An oil sight glass on a diffusion pump, at about 150 C, has to be held in its pocket against the push of a squeezed O-ring behind it, without bare metal touching the glass. Measured outward from the face of the steel boss, the glass (27 mm across) ends 0.5 mm below the face, a 0.5 mm soft gasket fills the pocket up to the face, and the inside of a sheet cover, 33.4 mm wide, lies 4.7 mm out. The boss is 32.6 mm square with four blind M3 holes on a 25 mm square, for button-head screws 6 mm long with heads 1.65 mm high, and the view through its port is 20 mm across. One per pump, 1,000 pumps a year.

A flat plate that lands on the boss itself is the safe way to hold glass. The screws can be fully tightened, and the glass feels only the O-ring's push through the gasket.

The plate is laser cut from 2.5 mm stainless 304. With the screw heads it stands 4.15 mm high, which leaves 0.55 mm under the cover, and the 6 mm screws still enter the boss by 3.5 mm. Its outline, 32.6 mm square with 3 mm corners, matches the boss and clears the cover's sides by 0.4 mm.

The 20 mm opening equals the port, so nothing of the view is lost. A 90 degree bevel, cut in a jig, widens it to 23 mm at the front for looking in at a slant. Four 3.4 mm holes take the screws, with 2.1 mm of metal left to the edge.

CAD program (OpenSCAD, mm):

```openscad
// Window clamp.

$fn = 96;

CLEARANCE = 3.4;  // M3
WINDOW_W = 32.6;
CORNER_R = 3;
PORT_R = 10;
BEZEL_R = 11.5;
WINDOW_HOLES = 25;
CLAMP_T = 2.5;
eps = 0.01;

module plate() {
    linear_extrude(CLAMP_T)
        offset(r = CORNER_R)
            square(WINDOW_W - 2 * CORNER_R, center = true);
}

// Through port with a 90 degree countersink at the top
module port() {
    rotate_extrude()
        polygon([
            [0, -eps],
            [PORT_R, -eps],
            [PORT_R, CLAMP_T - (BEZEL_R - PORT_R)],
            [BEZEL_R + eps, CLAMP_T + eps],
            [0, CLAMP_T + eps]
        ]);
}

difference() {
    plate();
    port();
    for (x = [-1, 1], y = [-1, 1])
        translate([x * WINDOW_HOLES / 2, y * WINDOW_HOLES / 2, -eps])
            cylinder(d = CLEARANCE, h = CLAMP_T + 2 * eps);
}
```
